Each side of our workboat has a water ballast tank low in the wing, with a dry space over it. We need the plate that closes the tank. Ten boats a year take 20.

Measure x from the centreline, y aft from the main deck's front edge and z from the keel. The tank lies between an inner wall at x = 535 and the side plate at x = 945, and between bulkhead faces at y = 40 and 2,895. Its top surface belongs at z = 450. All these walls are welded aluminium.

An M27 vent fitting stands on the plate at x = 620, y = 1,330, in a 60 mm boss. Its hose, 19 mm in bore and about 1.9 m long, leaves the hull at z = 780, so an overfilled tank is pressed by water up to that height, and also by what it takes to drive the ballast pump's 45 l/min out through the hose. Upright frames stand on the plate at y = 340, 460 and 920. The water may be brackish.

Overfilling sets the load: water standing 335 mm above the plate's underside presses with 3.3 kPa. While the pump runs, 45 l/min leaves through the 19 mm hose at 2.6 m/s; friction, bend and ends cost about four velocity heads of 3.5 kPa, or 14 kPa more, which makes 17 kPa. Across the 410 mm width, with both long edges welded, a 5 mm plate sees p·b² / 2t² = 0.017 × 410² / 50 = 57 MPa. Beside its welds 5052 yields at about 65 MPa, so the plate holds, but with little to spare for a faster pump or a narrower hose. It therefore stays flat, with no folds or ribs of its own.

The material is 5052-H32, which suits brackish water and welds to the surrounding walls. Laser cutting gives the 410 × 2,855 outline in one piece, so no seam crosses the tank.

The only opening is a 30 mm hole at the vent. It clears the M27 stem, whose thread is in the thicker boss welded above; 5 mm of plate would hold too few turns. The same plate serves both sides of the boat, turned over.

CAD program (CadQuery, mm):

```python
"""Ballast tank top, drawn for the side where x is positive. x and y are the brief's; z = 0 is the plate's underside, 445 above the keel."""

import cadquery as cq

SKIN = 5
HALF_BEAM = 950
STERN = 2900
INSIDE = HALF_BEAM - SKIN
DECK_EDGE = 40
TRUNK_HALF = 530
WING = TRUNK_HALF + SKIN
BALLAST_VENT = (620, 1330)
PORT_HOLE = 30

result = (
    cq.Workplane("XY")
    .moveTo(WING, DECK_EDGE)
    .lineTo(INSIDE, DECK_EDGE)
    .lineTo(INSIDE, STERN - SKIN)
    .lineTo(WING, STERN - SKIN)
    .close()
    .pushPoints([BALLAST_VENT])
    .circle(PORT_HOLE / 2)
    .extrude(SKIN)
)
```
